An inductive end switch, M8 x 1 and 60 mm long, has to be held in a clamp that would crush it. Design the holder that goes between them.

The clamp is a 10.5 mm seat, 14 mm long, closed by a jaw that presses with about 4.2 kN. Take the clamp's outer face as datum. At its basic setting the switch's sensing face lies 0.5 mm inside it, and the user must be able to push switch and holder 25 mm further out when the jaw is slack. The switch is fixed in the holder beforehand, on the bench, with an M8 nut, and must not move in it afterwards. The holder goes in from the inner side and comes out the same way. Behind the clamp there are 9 mm from the switch's axis to the nearest walls. Two per machine, 600 a year.

Between a 10.5 seat and an 8 mm switch there is room for little more than a millimetre of wall. It has to take 4.2 kN without closing onto the switch, so the material is tempered 42CrMo4.

The bore is 8.2 along the whole shank. That leaves a wall of 1.15 and 0.1 of air round the switch, so the clamped part never bears on it. The M8 x 1 thread sits only in the head, behind the clamp, and there the nut locks the switch.

The shank's length follows from the setting: 14 of seat plus 25 of travel, less the 0.5 by which the face starts inside, makes 38.5. The head then meets the clamp just as the travel is used up.

The head is a hexagon, 13 across flats and 7 long, for the same spanner as the nut. Its corners reach 7.5 from the axis, inside the 9 available. Turning from hexagon bar gives it without milling.

The model, in OpenSCAD:

```openscad
// Switch bush. Keeps the jaw's force off the switch, which is locked in its
// hexagon on the bench, flush with z = 0. At the basic setting z = 0 lies 0.5
// inside the clamp's outer face, and z points outward. With the jaw slack the
// bush slides in its seat, and draws out to the inner side.

$fn = 96;
eps = 0.01;

STROKE = 300;
LENGTH = 2 * STROKE + 124;
EDGE = 0.5;  // broken edges and lead-ins
PLATE_T = 16;
SWITCH_SEAT_D = 10.5;
BASE_L = LENGTH - 2 * PLATE_T;
BODY_L = 348;
CAP_T = 14;
END_GAP = (BASE_L - BODY_L - 2 * CAP_T - STROKE) / 2;  // from the clamp's outer face to the machine's end plate, at the ends of the stroke
FLAG_H = 7;
SETTING = 25;  // by which each end of the stroke can be brought in
SWITCH_THREAD = 8;
SWITCH_FLATS = 13;
SWITCH_GAP = 1.5;  // from the sensing face to the flag, the steel target on the end plate, set with a feeler; the switch is sure to act at 2.4
SWITCH_PROUD = END_GAP - FLAG_H - SWITCH_GAP;
SWITCH_BUSH_SHANK = SWITCH_PROUD + CAP_T + SETTING;
SWITCH_BUSH_HEAD = 7;
SWITCH_BUSH_BORE = 8.2;
SWITCH_BUSH_L = SWITCH_BUSH_SHANK + SWITCH_BUSH_HEAD;

module drilled(d, depth) {
    translate([0, 0, -depth])
        cylinder(d = d, h = depth + eps);
}

module shank() {
    r = SWITCH_SEAT_D / 2;
    bottom = -SWITCH_BUSH_SHANK - eps;
    rotate_extrude()
        polygon([[0, bottom], [r, bottom], [r, -EDGE], [r - EDGE, 0], [0, 0]]);
}

module head() {
    translate([0, 0, -SWITCH_BUSH_L])
        cylinder(r = SWITCH_FLATS / 2 / cos(30), h = SWITCH_BUSH_HEAD, $fn = 6);
}

difference() {
    union() {
        shank();
        head();
    }
    drilled(SWITCH_THREAD, SWITCH_BUSH_L + eps);
    drilled(SWITCH_BUSH_BORE, SWITCH_BUSH_SHANK);
}
```
